A gearmotor hangs on a wheel axle by its hollow shaft, and your part keeps it from turning. Volume is 200 a year.

Take the axle as datum, and distances along it from the wheel's middle. The gear case has a flat face at 139 with four M8 threads on a 94 circle, at 45° to the vertical. The hollow shaft, 45 across, stands 5 out of that face. A wheel bearing ends at 99.

The fixed point is an M12 screw in a lug, 102 straight above the axle. It passes through a rubber-metal bush, 30 outside and 35 long, whose middle lies at 134. The force must stay in that plane, because the axle steps down to 30 there. A beam passes overhead, 127 above the axle.

Peak torque is 190 N m, in both directions. The gearmotor weighs 40 kg, and its motor lies level, so that its centre of mass is about 250 to one side of the axle.

The gearmotor's weight adds 40 × 9.81 × 0.25 = 98 N m to the peak torque in one direction, which makes 288 N m. At 102 mm that is 288 / 0.102 = 2.8 kN at the bush. A flat plate carries that, and a plate 10 thick on the case's face fills 129 to 139, so its middle lies in the wanted plane at 134 without any bend.

The outline is a 62 radius round the screw circle and a 22 radius round the eye, joined by straight tangents. The eye's top reaches 124, which leaves 3 under the beam, and 7 mm of metal stay round the bush. There the plate sees 2800 / (2 × 7 × 10) = 20 MPa.

A 60 mm hole clears the hollow shaft. Four 9 mm holes take the M8 screws, each with at most 288 / (4 × 0.047) + 2800 / 4 = 2230 N.

The plate is S235, cut by laser. Only the eye is bored afterward, to 30 H7, because the bush is pressed in.

CAD program (CadQuery, mm):

```python
"""Torque arm. Origin on the axle, 129 from the wheel's middle; the eye is on +x, which points up, and +z points to the gear case."""

import math
import cadquery as cq

CLEAR = {5: 5.5, 6: 6.6, 8: 9, 10: 11, 12: 13.5}  # ISO 273 clearance holes
ARM_T = 10
ARM_R = 102
ARM_PCD = 94
BUSH_D = 30

hub, eye = ARM_PCD / 2 + 15, BUSH_D / 2 + 7
lean = math.acos((hub - eye) / ARM_R)
a, b = (hub * math.cos(lean), hub * math.sin(lean)), (ARM_R + eye * math.cos(lean), eye * math.sin(lean))

arm = (
    cq.Workplane("XY")
    .moveTo(*a)
    .threePointArc((-hub, 0), (a[0], -a[1]))
    .lineTo(b[0], -b[1])
    .threePointArc((ARM_R + eye, 0), b)
    .close()
    .extrude(ARM_T)
)
arm = arm.cut(cq.Workplane("XY").circle(60 / 2).extrude(ARM_T))
arm = arm.cut(cq.Workplane("XY").polarArray(ARM_PCD / 2, 45, 360, 4).circle(CLEAR[8] / 2).extrude(ARM_T))
arm = arm.cut(cq.Workplane("XY").center(ARM_R, 0).circle(BUSH_D / 2).extrude(ARM_T))  # H7, for the rubber bush

result = arm
```
